This link joins a robot's shoulder to its elbow. Datum: the shoulder axis and the face of the shoulder reducer's output; "outboard" is away from the robot.

The shoulder reducer has a 180 mm pilot and sixteen M10 on a 148 mm circle. The elbow axis is 900 mm higher, and its reducer's face 44 mm further outboard: 118 mm pilot, eight M10 on an 80 mm circle. Used grease leaves 52 mm above the shoulder axis and on the elbow axis.

79 kg beyond the elbow act in a plane 116 mm inboard. The shoulder drive peaks at 3,060 N m, the elbow's at 1,020. Rubber stops on the frame stand at 165 mm radius, 40 to 64 mm inboard of the datum face. One on the elbow runs at 130 mm radius, from 16 mm inboard to 8 mm outboard of that face. With the link upright, its travel ends 37 degrees below the level of the elbow axis in front and 38 behind.

An 18 mm cable bundle must travel along the link, protected and clamped. It is threaded in whole, with its sealing pot on it, whose flange is 64 mm wide. A 40 x 56 mm rubber pad guards the front edge on one M6, 272 mm above the shoulder axis, and a 210 mm cover shuts the hub with six M5 on a 199 mm circle. Coolant spray; 1,500 a year.

The load hangs to one side, so the link is twisted as well as bent. I make it a box section 94 mm deep, with walls of 7 mm and more. Its middle lies 42 mm outboard, so the twist is 79 x 9.81 x 0.158 = 122 N m. Ductile iron gives stiffness, and a sand core makes the hollow.

The box narrows from a 116 mm hub radius to 76 mm at the head. Four windows hold the core in the mould. The outer two then let the cables in and out, and an inner one gives access to the clamp inside. The bundle, which crosses 60 mm between the inner clamp and the upper one, bears on the lower edge of the upper outer window. A sharp edge would chafe it, so both outer windows are rounded to 3 mm, inside and outside the wall.

Without a drain the hollow, upright, would hold coolant 108 mm deep below the lowest window, almost 1.5 litres. Two 10 mm holes through the outboard wall, 140 mm above the shoulder axis and 65 mm to either side of the middle, let it out down to the last 7 mm, less than 0.1 litre.

Both reducer pilots face inboard, so one set-up bores them and keeps the two axes parallel. At the peak each shoulder screw holds 3,060 / (16 x 0.074) = 2.6 kN by friction, each elbow screw 1,020 / (8 x 0.04) = 3.2 kN.

A cast lug above the hub meets the frame's stops, and two pads below the head meet the elbow's. The grease outlets are tapped M16 for plugs.

The model, in build123d:

```python
"""Lower arm. The origin is on the shoulder axis, 116 mm inboard of the datum face (y = -116); outboard is -y, and z points up to the elbow."""

import math
from collections import namedtuple
from functools import cache
from build123d import *

Cut = namedtuple("Cut", "kind name way level at d depth above", defaults=(0, 0, 0))
PITCH = {3: 0.5, 4: 0.7, 5: 0.8, 6: 1, 8: 1.25, 10: 1.5, 12: 1.75, 16: 1.5, 32: 1.5}
WAYS = {"+X": (1, 0, 0), "-X": (-1, 0, 0), "+Y": (0, 1, 0), "-Y": (0, -1, 0), "+Z": (0, 0, 1), "-Z": (0, 0, -1)}
CENTRE = [(0, 0)]
LEAD_IN, STOCK, DRAFT, DRILL_POINT, TAP_RUN_OUT = 0.6, 3, 2, 140, 2.5
RAMP_LONG, RAMP_ANGLE = 2.5, 30  # the lead-in over which an O-ring or a seal's lip is pushed
RAMP_HIGH = RAMP_LONG * math.tan(math.radians(RAMP_ANGLE))


def polar(radius, angle, centre=(0, 0)):
    return (centre[0] + radius * math.cos(math.radians(angle)), centre[1] + radius * math.sin(math.radians(angle)))


def ring(circle, count, first=0, centre=(0, 0)):
    return [polar(circle / 2, first + 360 * k / count, centre) for k in range(count)]


def zero_mark(way, level, at):
    """One of the two drilled dots that stand in line across a joint when its axis is at zero"""
    return Cut("mark", "zero mark", way, level, [at], 3, 2, 3)


ARM_LENGTH = 900
Clamp = namedtuple("Clamp", "bore half pitch width length")
ARM_CLAMP = Clamp(18, 16.5, 26, 30, 42)
OUTPUT_2_BOLTS = ring(148, 16, 11.25)
ARM_INNER, ARM_OUTER, ARM_SEAT = -111, -205, -116
GREASE_2_AT = (0, 52)
STOP_R = 165
HUB_R, HEAD_R, ARM_WALL, ARM_EDGE = 116, 76, 7, 24
ARM_MID = (ARM_INNER + ARM_OUTER) / 2
HUB_FLOOR, HEAD_STEP, HEAD_SEAT, HEAD_FLOOR, LUG_FACE = -134, -155, -160, -178, -59
ARM_ROOM = (128, 796)
ARM_WINDOWS = [(310, ARM_OUTER, 72, 150), (445, ARM_INNER, 60, 84), (605, ARM_INNER, 60, 84), (710, ARM_OUTER, 72, 76)]  # the prints of the core; the outer two pass the harness with its pot
WINDOW_ROUND = 3  # on the edges of the outer two, where the harness bears
ARM_HOLDS, ARM_PAD = (180, 790), -217
INNER_CLAMP_AT, INNER_PAD = (0, ARM_WINDOWS[2][0]), -190  # the harness runs inside the arm; its clamp there is reached through a window
HUB_COVER_D = 210
HUB_COVER_SHEET = 3
STOP_PAD, STOP_PAD_AT, STOP_PAD_TOP = (38, 52), (58, 818), -105  # the elbow's damper meets one of two oblong pads, 2 degrees past each end of the elbow's travel
MARK_3_DROP = 97
OUTPUT_3_BOLTS = ring(80, 8, 22.5)
GREASE_OUTLETS = [Cut("tap through", "grease outlet", "-Y", floor, [at], 16, face - floor) for floor, face, at in ((HUB_FLOOR, ARM_SEAT, GREASE_2_AT), (HEAD_FLOOR, HEAD_SEAT, (0, ARM_LENGTH)))]
HUB_COVER_TAPS = Cut("tap", "hub cover screws", "-Y", ARM_OUTER + HUB_COVER_SHEET, ring(199, 6), 5, 10)
HUB_HOLES = Cut("drill", "reducer 2 screws", "+Y", ARM_SEAT, OUTPUT_2_BOLTS, 11, ARM_SEAT - HUB_FLOOR)
HEAD_HOLES = Cut("drill", "reducer 3 screws", "+Y", HEAD_SEAT, [(x, z + ARM_LENGTH) for x, z in OUTPUT_3_BOLTS], 11, HEAD_SEAT - HEAD_FLOOR)
ARM_CLAMP_TAPS = Cut("tap", "clamp screws", "-Y", ARM_PAD, [(s * ARM_CLAMP.pitch / 2, z) for z in ARM_HOLDS for s in (1, -1)], 6, 11)
INNER_CLAMP_TAPS = Cut("tap", "inner clamp screws", "+Y", INNER_PAD, ring(ARM_CLAMP.pitch, 2, 0, INNER_CLAMP_AT), 6, 9)
ARM_DAMPER = (40, 56)
ARM_DAMPER_TAP = Cut("tap through", "damper screw", "+X", 91, [(ARM_MID, 272)], 6, 13)
ARM_CUTS = [
    Cut("fit", "reducer 2 pilot", "+Y", ARM_INNER, CENTRE, 180, ARM_INNER - ARM_SEAT), HUB_HOLES,
    Cut("bore", "stop lug", "+Y", LUG_FACE, [(0, STOP_R + 2)], 36, above=4), Cut("bore", "elbow step", "+Y", HEAD_STEP, [(0, ARM_LENGTH)], 168, above=4),
    Cut("fit", "reducer 3 pilot", "+Y", HEAD_STEP, [(0, ARM_LENGTH)], 118, HEAD_STEP - HEAD_SEAT), HEAD_HOLES,
    Cut("bore", "hub screw seat", "-Y", HUB_FLOOR, CENTRE, 170, above=4), Cut("bore", "head screw seat", "-Y", HEAD_FLOOR, [(0, ARM_LENGTH)], 100, above=4),
    Cut("bore", "clamp pads", "-Y", ARM_PAD, [(0, z) for z in ARM_HOLDS], 76, above=4), ARM_CLAMP_TAPS,
    Cut("bore", "inner clamp pad", "+Y", INNER_PAD, [INNER_CLAMP_AT], 54, above=4), INNER_CLAMP_TAPS,
    Cut("pocket", "damper seat", "+X", ARM_DAMPER_TAP.level, lambda: Pos(*ARM_DAMPER_TAP.at[0]) * arm_damper_outline(0.5), above=8), ARM_DAMPER_TAP,
    Cut("bore", "hub cover seat", "-Y", HUB_COVER_TAPS.level, CENTRE, HUB_COVER_D + 8, above=4), HUB_COVER_TAPS, *GREASE_OUTLETS,
    Cut("tap through", "equipment screws", "-Y", ARM_OUTER, [(0, 445), (0, 655)], 8, ARM_WALL),
    Cut("drill", "drains", "-Y", ARM_OUTER, [(-65, 140), (65, 140)], 10, 2 * ARM_WALL),  # the wall thickens towards the hollow's floor
    zero_mark("+Y", LUG_FACE, (0, STOP_R - 12)), zero_mark("+X", STOP_PAD_AT[0] + STOP_PAD[0] / 2 - 1, (STOP_PAD_TOP - 5, ARM_LENGTH - MARK_3_DROP))]


def plane(way, level):
    """The plane square to an axis, on which a sketch's two coordinates are the other two axes in their order."""
    return {"X": Plane.YZ.offset(level), "Y": Plane.XZ.offset(-level), "Z": Plane.XY.offset(level)}[way[-1]]


def seat(way, level, at=(0, 0)):
    """A place on such a plane with its z along way."""
    face = plane(way, level)
    return Plane(face.from_local_coords(at), face.x_dir, WAYS[way]).location


def seats(cut, lift=0):
    return [seat(cut.way, cut.level, p) * Pos(0, 0, lift) for p in cut.at]


def outline(points, radius=0):
    """A polygon; a point's third number is its own corner radius."""
    with BuildSketch() as sketch:
        with BuildLine():
            Polyline([p[:2] for p in points], close=True)
        make_face()
        for p in points:
            if r := (p[2] if len(p) > 2 else radius):
                fillet(sketch.vertices().sort_by_distance((*p[:2], 0))[0], r)
    return sketch.sketch


def rounded_box(wide, high, radius, centre=(0, 0)):
    with BuildSketch() as sketch:
        with Locations(centre):
            RectangleRounded(wide, high, radius)
    return sketch.sketch


def discs(d, points):
    with BuildSketch() as sketch:
        with Locations(*points):
            Circle(d / 2)
    return sketch.sketch


def pad(sketch, way, level, to, taper=0, mode=Mode.ADD):
    """Extrudes a sketch from one coordinate of an axis to another."""
    along = Vector(WAYS["+" + way[-1]]) * math.copysign(1, to - level)
    faces = [f if f.normal_at().dot(along) > 0 else -f for f in (plane(way, level) * sketch).faces()]
    return extrude(faces, abs(to - level), taper=taper, mode=mode)


def spin(points, place=Location(), mode=Mode.ADD):
    """Revolves (radius, z) points about the z of a place."""
    return revolve((place * (Plane.XZ * outline(points))).faces(), Axis.Z.located(place), mode=mode)


def tool_profile(cut):
    """The half section of what a cut takes away at one of its places; z = 0 is its level."""
    r, depth, point = cut.d / 2, cut.depth, 1 / math.tan(math.radians(DRILL_POINT / 2))
    if cut.kind == "ream":
        return [(0, 0), (r, 0), (r, -depth - 1), (0, -depth - 1 - r * point)]
    if cut.kind == "tap":
        core, floor = r - PITCH[cut.d] / 2, depth + TAP_RUN_OUT * PITCH[cut.d]
        return [(0, 0), (r, 0), (r, -depth), (core, -depth), (core, -floor), (0, -floor - core * point)]
    if cut.kind == "fit":
        return [(0, 0), (r + LEAD_IN, 0), (r, -LEAD_IN), (r, -depth), (0, -depth)]
    if cut.kind == "ramp":
        return [(0, 0), (r + RAMP_HIGH, 0), (r, -depth), (0, -depth)]
    if cut.kind == "sink":
        return [(0, 0), (r, 0), (0, -r)]
    return [(0, cut.above), (r, cut.above), (r, -depth), (0, -depth)]


def machine(*cuts, on=Location()):
    """Cuts faces, bores and holes into the piece that is being built; holes in a slanted face are placed on it."""
    tools = []
    for cut in cuts:
        if cut.kind in ("pocket", "skim"):
            pad(cut.at(), cut.way, cut.level, cut.level + sum(WAYS[cut.way]) * cut.above, mode=Mode.SUBTRACT)
        else:
            tool = spin(tool_profile(cut), mode=Mode.PRIVATE)
            tools += [on * place * tool for place in seats(cut)]
    if tools:
        add(tools, mode=Mode.SUBTRACT)


def arm_outline():
    head = (0, ARM_LENGTH)
    with BuildSketch() as sketch:
        with BuildLine():
            hub = ThreePointArc(polar(HUB_R, 173), (0, -HUB_R), polar(HUB_R, 7))
            top = ThreePointArc(polar(HEAD_R, 1.6, head), polar(HEAD_R, 90, head), polar(HEAD_R, 178.4, head))
            for start, end in ((1, 0), (0, 1)):
                waist = Axis(hub @ start, hub % start).intersect(Axis(top @ end, top % end))
                FilletPolyline(hub @ start, waist, top @ end, radius=1500)
        make_face()
    return sketch.sketch


@cache
def lower_arm_outside():
    head = seat("-Y", 0, (0, ARM_LENGTH))
    with BuildPart() as part:
        for face in (ARM_INNER, ARM_OUTER):
            pad(arm_outline(), "Y", ARM_MID, face, 3)
        fillet(part.edges().group_by(Axis.Y)[-1], ARM_EDGE)
        fillet(part.edges().group_by(Axis.Y)[0], ARM_EDGE - 6)
        pad(rounded_box(42, 50, 10, (0, STOP_R + 2)), "Y", ARM_INNER, LUG_FACE, 4)
        fillet(part.edges(Select.LAST).group_by(Axis.Y)[0], 8)
        pad(outline([(-70, 122, 4), (70, 122, 4), (0, 222, 22)]), "Y", ARM_INNER, ARM_INNER + 26, 4)
        for side in (1, -1):
            pad(rounded_box(*STOP_PAD, 5, (side * STOP_PAD_AT[0], STOP_PAD_AT[1])), "Y", ARM_INNER - ARM_EDGE, STOP_PAD_TOP, DRAFT)
        for z in ARM_HOLDS:
            pad(rounded_box(66, 38, 10, (0, z)), "Y", ARM_OUTER, ARM_PAD - STOCK, 8)
        pad(discs(172, CENTRE), "Y", ARM_INNER, ARM_SEAT + 2, 10, Mode.SUBTRACT)
        spin([(0, -HEAD_FLOOR + STOCK), (53, -HEAD_FLOOR + STOCK, 2), (55, 1 - ARM_OUTER), (0, 1 - ARM_OUTER)], head, Mode.SUBTRACT)
        spin([(0, -HEAD_STEP - STOCK), (90, -HEAD_STEP - STOCK, 5), (96, -STOP_PAD_TOP - 1), (0, -STOP_PAD_TOP - 1)], head, Mode.SUBTRACT)
    return part.part


@cache
def lower_arm_cores():
    low, high = ARM_ROOM
    with BuildPart() as part:
        pad(outline([(-89, low), (89, low), (70, high), (-70, high)]), "Y", ARM_INNER - ARM_WALL, ARM_OUTER + ARM_WALL)
        fillet(part.edges(), 18)
        pad(Pos(*ARM_DAMPER_TAP.at[0]) * arm_damper_outline(5), "X", ARM_DAMPER_TAP.level, ARM_DAMPER_TAP.level - ARM_DAMPER_TAP.depth, 25, Mode.SUBTRACT)
        pad(rounded_box(ARM_CLAMP.length + 4, ARM_CLAMP.width + 4, 8, INNER_CLAMP_AT), "Y", ARM_OUTER + ARM_WALL, INNER_PAD + STOCK, 8, Mode.SUBTRACT)
        for z, face, wide, long in ARM_WINDOWS:
            pad(rounded_box(wide, long, 20, (0, z)), "Y", ARM_MID, face + math.copysign(30, face - ARM_MID), DRAFT)
        spin([(0, STOCK - HUB_FLOOR), (93, STOCK - HUB_FLOOR, 5), (94, -ARM_MID), (92, 30 - ARM_OUTER), (0, 30 - ARM_OUTER)], seat("-Y", 0))
    return list(part.solids())


def arm_damper_outline(grow=0):
    return rounded_box(ARM_DAMPER[0] + 2 * grow, ARM_DAMPER[1] + 2 * grow, 16 + grow)


outside = lower_arm_outside()
cores = lower_arm_cores()
cuts = ARM_CUTS

with BuildPart() as part:
    add(outside)
    for core in cores:
        add(core, mode=Mode.SUBTRACT)
    for z, face, wide, long in ARM_WINDOWS:
        if face == ARM_OUTER:  # round the window's edges on both sides of the wall
            middles = [(edge, edge.center()) for edge in part.edges()]
            fillet([edge for edge, p in middles if abs(p.X) < wide / 2 and abs(p.Z - z) < long / 2 and min(abs(p.Y - face), abs(p.Y - face - ARM_WALL)) < 0.1], WINDOW_ROUND)
    machine(*cuts)

result = part.part
```
